Work in a machine vise is pressed against this jaw, which stands still on the vise's body. Measure X from its gripping end backward and Z up from the ways.

1. The work pushes with up to 28 kN, as high as Z 32.
2. The ways are 100 mm wide and end at X 39.
3. A 10 x 8 mm key lies across the ways at X 21.5 and stands 4 mm above them. It takes the push.
4. Two M8 screws come up through the ways at X 8, Y ±40, and end at Z 17.
5. A hardened plate, 100 wide and 32 high, is screwed on with two M8 screws at Z 16, Y ±29, which reach 13.3 mm in. It must also fit on the far end, where at least 2.5 mm of it has to stand above the jaw to hold long flat stock.
6. Coolant and chips. 5,000 a year.

The push tips the jaw about its back edge, so the jaw uses all 39 mm of the ways. With the key's reaction near Z 2, the screws share 28 x 30 / 31 = 27 kN, or 14 kN each. They engage 17 mm, about two diameters, which is ample in grey iron.

The jaw is a plain block, sand cast, milled all round and ground. It is 29 mm high, so a 32 mm plate on the far end leaves a 3 mm lip.

The key slot is 9.99 mm wide, so the jaw is drawn down tight on the key. It is 5 mm deep against the key's 4, and the jaw therefore seats on the ways and not on the key. M8 holes for the plate are tapped in both ends, 16 mm deep in the thread. They lie at Y ±29, clear of the holding screws' holes at ±40.

CAD program (OpenSCAD, mm):

```openscad
/* Fixed jaw. */

$fn = 96;

jaw_w = 100;
bed_x1 = 104;
key_x = 86.5;
key_w = 10;
key_h = 8;
key_gap = 1;
jaw_slot_w = key_w - 0.01;
hold_x = 73;
hold_y = 40;
jaw_h = 29;
fixed_l = 39;
jaw_edge = 0.4;
plate_h = 32;
plate_screw_y = 29;
m8_thread = 16;
m8_hole = 20;
hold_thread = 20;
hold_hole = 24;
fixed_x = bed_x1 - fixed_l;
eps = 0.01;

// A blind hole down from the origin, with the drill's point.
module drilled(d, depth) {
    rotate_extrude()
        polygon([[0, eps], [0, -depth - 0.3 * d], [d / 2, -depth], [d / 2, eps]]);
}

module m8_tapped(thread = m8_thread, depth = m8_hole) {
    drilled(6.8, depth);
    translate([0, 0, -thread])
        cylinder(r = 4, h = thread + eps);
}

// Where a plate is screwed on, at either end of a jaw.
module plate_holes(length) {
    for (end = [[0, -90], [length, 90]], y = [plate_screw_y, -plate_screw_y])
        translate([end[0], y, plate_h / 2])
            rotate([0, end[1], 0])
                children();
}

module hold_holes() {
    for (y = [hold_y, -hold_y])
        translate([hold_x - fixed_x, y, 0])
            rotate([180, 0, 0])
                children();
}

module jaw_block() {
    hull() {
        translate([0, -jaw_w / 2, 0])
            cube([fixed_l, jaw_w, jaw_h - jaw_edge]);
        translate([jaw_edge, -jaw_w / 2 + jaw_edge, 0])
            cube([fixed_l - 2 * jaw_edge, jaw_w - 2 * jaw_edge, jaw_h]);
    }
}

difference() {
    jaw_block();
    translate([key_x - fixed_x - jaw_slot_w / 2, -jaw_w / 2 - eps, -eps])
        cube([jaw_slot_w, jaw_w + 2 * eps, key_h / 2 + key_gap + eps]);
    plate_holes(fixed_l) m8_tapped();
    hold_holes() m8_tapped(hold_thread, hold_hole);
}
```
